Each stator tooth of a 48 V motor carries a coil, and the wire must not touch the steel in the slot. One piece is needed for each side of each tooth: 24 a motor, 480,000 a year.

Sizes are from the motor's axis along the tooth, and from the tooth's centre line across it.

- The tooth's flank lies 2.1 mm from the centre line and runs from 17.7 to 24.6 mm; the stack is 35 mm long.
- At 17.7 mm the tooth's shoe stands out 1.4 mm from the flank. At 24.6 mm the yoke stands out 4.5 mm, to the border with the next tooth, which lies at 15° to the centre line. The steel's inner corners at both ends of the flank have a radius of 0.4 mm.
- Eight wires of 0.8 mm must lie side by side along the flank.
- Separate pieces cover the tooth's ends.
- The winding reaches about 115 °C and is later impregnated.

Wire room sets the thickness. Eight wires take 6.4 mm of a 6.9 mm flank, which leaves at most 0.25 mm for each of the two legs. A moulded wall that thin and 35 mm long is hard to fill, so this is 0.2 mm PET film, cut on a steel-rule die and creased warm into a channel. It leaves 6.5 mm for the wires. PET stands about 130 °C, so the margin over 115 °C is small.

The channel covers the whole flank and the full 35 mm of stack. Its leg under the shoe is 1.9 mm, so it reaches 0.5 mm past the steel's edge, where the wire could otherwise touch. The leg along the yoke is 4.2 mm. It stops short of the border, and 0.46 mm stays free between it and the liner of the next tooth when the ring of teeth is closed.

The model, in FreeCAD:

```python
"""Slot liner."""

import FreeCAD as App
import Part
from FreeCAD import Vector

stack_l = 35
yoke_x = 24.6
shoe_x = 17.7
tooth_half = 2.1
liner_t, liner_legs = 0.2, (1.9, 4.2)
coil_x0, coil_x1, coil_half = shoe_x + liner_t, yoke_x - liner_t, tooth_half + liner_t


def outline(corners, z=0):
    """A face through square corners (x, y) or (x, y, radius), at height z."""
    points = [Vector(c[0], c[1], z) for c in corners]
    bends = []
    for i, corner in enumerate(corners):
        p = points[i]
        if len(corner) == 2:
            bends.append((p,))
            continue
        radius = corner[2]
        back = (points[i - 1] - p).normalize()
        ahead = (points[(i + 1) % len(points)] - p).normalize()
        centre = p + (back + ahead) * radius
        middle = centre - (back + ahead).normalize() * radius
        bends.append((p + back * radius, middle, p + ahead * radius))
    edges = []
    for i, bend in enumerate(bends):
        edges.append(Part.LineSegment(bends[i - 1][-1], bend[0]).toShape())
        if len(bend) == 3:
            edges.append(Part.Arc(*bend).toShape())
    return Part.Face(Part.Wire(edges))


def liner_section():
    t, (shoe_leg, yoke_leg) = liner_t, liner_legs
    return outline([(shoe_x, tooth_half, 2 * t), (yoke_x, tooth_half, 2 * t), (yoke_x, tooth_half + yoke_leg), (coil_x1, tooth_half + yoke_leg), (coil_x1, coil_half, t),
                    (coil_x0, coil_half, t), (coil_x0, tooth_half + shoe_leg), (shoe_x, tooth_half + shoe_leg)], -stack_l / 2)


result = liner_section().extrude(Vector(0, 0, stack_l))
Part.show(result)
```
